One hand-turned nut must lock each fold of a drone's arm. Zero is the face where the two sockets meet; plus is outboard.

The inboard socket has an M50 x 1.5 male thread from -12 to 0. The outboard socket has a flange 48.2 mm across from 0 to 6, then a plain 44 mm barrel to 62, then 40 mm tube. Your part bears on the flange's back and draws the faces together with 1.5 kN, at no more than about 8 N m by hand. In flight the pull reaches 3 kN. Undone, it slides outboard until the faces are free.

A 2 mm spring wire, fixed inboard, lies along the outside as far as +8, where its end is chamfered by 0.4 mm. Its underside would rest 26.6 mm from the axis, and it should click and keep the nut from unwinding. Keep rain out of the thread on the barrel side; a 44 x 1.5 O-ring is available. Threads will be greased and used daily. 720 a year.

It is a long union nut, 62 mm from end to end and 55 mm across, which a hand can grip. With grease at a friction of 0.1, thread and shoulder take about 8 N m for 1.5 kN.

The blank is sawn from a 6061 extrusion that already has 36 flutes, 0.5 mm deep. They give grip and are also the wire's notches, one every 10°. Even in a notch the wire is lifted by 0.4 mm, so it stays pressed in, and a chamfered nose lifts it on entry: the nose starts 26.8 mm from the axis, and so meets the chamfer on the wire's end, which reaches up to 27 mm.

Turning then makes the inside. The thread runs from -12 to 0, and a 50.4 mm relief clears the flange. A 44.2 mm ring, 9 mm long, bears on the flange's back and holds the O-ring in a groove. At 3 kN the relief, the thinnest loaded section at about 350 mm², sees 9 MPa on average.

Beyond the ring the bore opens to 48 mm and the outside tapers, as the tail is only a handle. Hard anodising keeps the thread from galling. A 25 µm coat takes 0.05 mm off the thread's pitch diameter, so that is first cut 0.08 mm oversize.

The model, in FreeCAD:

```python
"""Lock sleeve."""

import FreeCAD as App
import Part
from FreeCAD import Vector

THREAD_D = 50
THREAD_L = 12
FLANGE_T = 6
OUTER_D = 44
SLEEVE_D, SLEEVE_END, SLEEVE_RING, FLUTES, FLUTE_R, FLUTE_DEPTH = 55, 50, 9, 36, 1.8, 0.5
O_RING_X = 10.5
O_GROOVE_D = OUTER_D + 2.25
O_GROOVE_W = 2


def outline(points):
    """A closed polygon."""
    corners = [Vector(x, y, 0) for x, y in points]
    return Part.Face(Part.makePolygon(corners + corners[:1]))


def rod(d, start, way, length):
    return Part.makeCylinder(d / 2, length, Vector(*start), Vector(*way))


SLEEVE_BORE, SLEEVE_RELIEF, SLEEVE_TAIL_D, SLEEVE_TAPER = OUTER_D + 0.2, THREAD_D + 0.4, 48, 13
SLEEVE_NOSE = [(-THREAD_L, SLEEVE_D / 2 - 0.7), (1.5 - THREAD_L, SLEEVE_D / 2)]  # lifts the detent
SLEEVE_OUTSIDE = [(SLEEVE_END - SLEEVE_TAPER, SLEEVE_D / 2), (SLEEVE_END - SLEEVE_TAPER + 2, SLEEVE_D / 2 - 1), (SLEEVE_END, SLEEVE_TAIL_D / 2 + 1.3)]

ring = FLANGE_T + SLEEVE_RING
groove = [(O_RING_X - O_GROOVE_W / 2, SLEEVE_BORE / 2), (O_RING_X - O_GROOVE_W / 2, O_GROOVE_D / 2),
          (O_RING_X + O_GROOVE_W / 2, O_GROOVE_D / 2), (O_RING_X + O_GROOVE_W / 2, SLEEVE_BORE / 2)]
bore = [(-THREAD_L, THREAD_D / 2), (0, THREAD_D / 2), (0, SLEEVE_RELIEF / 2), (FLANGE_T, SLEEVE_RELIEF / 2), (FLANGE_T, SLEEVE_BORE / 2),
        *groove, (ring, SLEEVE_BORE / 2), (ring + 3, SLEEVE_TAIL_D / 2), (SLEEVE_END, SLEEVE_TAIL_D / 2)]
profile = outline([*bore, *reversed(SLEEVE_OUTSIDE), *reversed(SLEEVE_NOSE)])
sleeve = profile.revolve(Vector(0, 0, 0), Vector(1, 0, 0), 360)

flute = rod(2 * FLUTE_R, (-THREAD_L, 0, SLEEVE_D / 2 - FLUTE_DEPTH + FLUTE_R), (1, 0, 0), THREAD_L + SLEEVE_END)
flutes = [flute.rotated(Vector(0, 0, 0), Vector(1, 0, 0), i * 360 / FLUTES) for i in range(FLUTES)]
sleeve = sleeve.cut(flutes)

result = sleeve
Part.show(result)
```
